Behind an electric press's motor sit its brake, encoder and plugs, and this cover closes them in against dust and splashes. It carries no press force, but comes off for service. Measured rearward from the joint face in front, the parts inside reach 48.2 mm and stay within a 91 mm circle. A brake flange of 91.95 mm stands 3 mm out of that joint and can centre the cover. M4 threads, 9.5 mm deep, wait at (±45, ±28). At the back a lid enters with a 91.95 mm ring, 3 mm long, and is held by four M4 screws at (±27.5, ±44.5). A 92 x 1.5 mm O-ring seals each joint. A long key must pass outside to screws on a 115 mm circle at 45 degrees. The motor housing ahead is a 100 mm square extrusion with recessed corners and an 89 mm bore. 400 are needed a year.

The motor housing's profile already gives the key its passage and has room for the bore, so I saw this cover from the same 6063-T6 extrusion and save a second die. At 50 mm long it clears the parts inside by 1.8 mm.

The bore is opened from 89 to 92 mm, which fits brake flange and lid ring alike. Both mouths widen to 95.8 mm for 1.2 mm, squeezing the 1.5 mm O-rings by 20%.

The four fixing screws go in from the rear. Counterbores 28 mm deep leave 22 mm under the heads, so an ordinary M4 x 30 reaches 8 mm into the threads in front. They are 7.5 mm wide, just over the 7 mm heads, because only 1.25 mm of wall is left beside them. The lid has its own M4 threads, 8.5 mm deep, and hides the counterbores.

CAD program (CadQuery, mm):

```python
"""Rear section. z = 0 is the face under the lid; z runs forward to the front joint face at 50."""

import math
import cadquery as cq

PITCH = {2.5: 0.45, 3: 0.5, 4: 0.7, 5: 0.8, 6: 1, 8: 1.25}
CLEAR = {2.5: 2.7, 3: 3.4, 4: 4.5, 5: 5.5, 8: 9}


def corners(x, y):
    return [(x, y), (-x, y), (-x, -y), (x, -y)]


SQUARE = 100
FLAT = 66  # between the corner recesses
RECESS_R = 8.5
RIM_R = 1
REAR_L = 50
BORE = 92  # takes the brake flange and the lid's ring
SEAL_W, SEAL_DEEP, SEAL_EDGE = 1.9, 1.2, 0.3  # seats of the O-rings: 20% squeeze
SEAL_D = BORE + 2 * SEAL_W
COVER_SCREWS = corners(45, 28)
COVER_SINK_D = 7.5
COVER_SINK = 28
LID_TAP = 8.5  # depth of the lid's M4 threads
TIE_SCREWS = corners(27.5, 44.5)  # the lid's M4 screws
REAR_INSIDE = [
    (SEAL_D, 0),
    (SEAL_D, SEAL_DEEP),
    (BORE + 2 * SEAL_EDGE, SEAL_DEEP),
    (BORE, SEAL_DEEP + SEAL_EDGE),
    (BORE, REAR_L - SEAL_DEEP - SEAL_EDGE),
    (BORE + 2 * SEAL_EDGE, REAR_L - SEAL_DEEP),
    (SEAL_D, REAR_L - SEAL_DEEP),
    (SEAL_D, REAR_L),
]


def turned(points):
    """A round solid about the Z axis, from its (diameter, z) corners."""
    points = [(0, points[0][1]), *points, (0, points[-1][1])]
    return (
        cq.Workplane("XZ")
        .polyline([(d / 2, z) for d, z in points])
        .close()
        .revolve(360, (0, 0, 0), (0, 1, 0))
    )


def drill_depth(d, depth):
    """How deep a blind hole is drilled for that depth of thread."""
    return depth + 2.5 * PITCH[d]


def tapped(d, depth):
    """A blind tapped hole going up from z = 0: the thread at its major diameter, and the tap drill beyond it."""
    core, deep = d - PITCH[d], drill_depth(d, depth)
    tip = deep + core / 2 / math.tan(math.radians(70))
    return turned([(d, 0), (d, depth), (core, depth), (core, deep), (0.01, tip)])


def motor_section(length):
    inner = cq.selectors.BoxSelector((-FLAT / 2 - 1, -FLAT / 2 - 1, -1), (FLAT / 2 + 1, FLAT / 2 + 1, length + 1))
    return (
        cq.Workplane("XY")
        .rect(SQUARE, FLAT)
        .extrude(length)
        .union(cq.Workplane("XY").rect(FLAT, SQUARE).extrude(length))
        .edges("|Z")
        .edges(inner)
        .fillet(RECESS_R)
        .edges("|Z and (<X or >X or <Y or >Y)")
        .fillet(RIM_R)
    )


tap = tapped(4, LID_TAP).val()
lid_holes = cq.Workplane("XY").pushPoints(TIE_SCREWS).eachpoint(lambda loc: tap.moved(loc))

result = (
    motor_section(REAR_L)
    .cut(turned(REAR_INSIDE))
    .faces("<Z")
    .workplane(origin=(0, 0, 0))
    .pushPoints(COVER_SCREWS)
    .cboreHole(CLEAR[4], COVER_SINK_D, COVER_SINK)
    .cut(lid_holes)
)
```
